Over a beam 40 mm square slides a channel, open below and with 0.8 mm of play, and this part closes it beneath the beam and carries a suction pad; two per foot make 800 a year. Measured from the pad's vertical axis, with x along the beam, the channel is 40 mm long and its inside runs from y = -23.4 to 20.4 mm. A 15 mm pin with flats 11 mm apart, facing along x, hangs on the axis; two spring lugs with tabs 3 mm thick in x and 8 mm wide stand at x = ±13 mm; and a loose 3 mm clamping plate inside the channel has a tab 8 mm wide and 3 mm long pointing down, its rear face moving between y = -20.4 and -19.6 mm. The pin brings 400 N of pull, or 200 N sideways 73.6 mm below the part's underside, and alkaline foam washes it all.

Everything here is an outline in one plane, so it is a laser-cut plate of 304, 40 x 43.8 mm, welded between the channel's legs.

Bending by the pin sets the thickness. The side load gives 200 x 73.6 = 14.7 N m, half to each leg. At 4 mm and 40 mm of width that is 7,360/107 = 69 MPa. The thickness also gives the pin's weld its depth.

The middle hole is 15.2 mm with flats 11.2 mm apart, so the pin can go in only square to the beam. Two slots of 3.2 x 8.2 mm place the spring lugs.

A notch 8.4 mm wide, open to the front edge, keeps the clamping plate captive. It reaches back to y = -18.9 mm, so 0.7 mm is still free behind the tab when the plate is fully tight. Without that, the tab would meet the notch and take thrust meant for the beam.

CAD program (build123d, mm):

```python
"""Sleeve floor. The flats of its middle hole clock the guide pin; the notch holds the gib, and the front seam stops short of it."""

from build123d import *

BEAM = 40
PILOT_PLAY = 0.2  # round a pilot that is welded in
SLEEVE_LENGTH = 40
SLEEVE_FLOOR_T = 4
SLEEVE_PLAY = 0.8  # for raw tube in a welded sleeve
GIB_T = 3
GIB_TAB_W = 8
GIB_PLAY = 0.4
GIB_RESERVE = 0.7  # left behind the tab of the gib (the clamping plate) when it is tight and all the sleeve's play is taken up
PIN_D = 15
PILOT_W = 11
SEAT_X = 13
SEAT_T = 3
SEAT_TAB_W = 8
SLEEVE_IN = BEAM + SLEEVE_PLAY
SLEEVE_DEEP = SLEEVE_IN + GIB_T

with BuildPart() as floor:
    with BuildSketch():
        with Locations((0, -GIB_T / 2)):
            Rectangle(SLEEVE_LENGTH, SLEEVE_DEEP)
        with Locations((0, SLEEVE_IN / 2 - BEAM + GIB_RESERVE)):
            Rectangle(GIB_TAB_W + GIB_PLAY, 2 * GIB_T, align=(Align.CENTER, Align.MAX), mode=Mode.SUBTRACT)
        with GridLocations(2 * SEAT_X, 0, 2, 1):
            Rectangle(SEAT_T + PILOT_PLAY, SEAT_TAB_W + PILOT_PLAY, mode=Mode.SUBTRACT)
    extrude(amount=SLEEVE_FLOOR_T)
    with BuildSketch():
        Circle((PIN_D + PILOT_PLAY) / 2)
        Rectangle(PILOT_W + PILOT_PLAY, 2 * PIN_D, mode=Mode.INTERSECT)
    extrude(amount=SLEEVE_FLOOR_T, mode=Mode.SUBTRACT)

result = floor.part
```
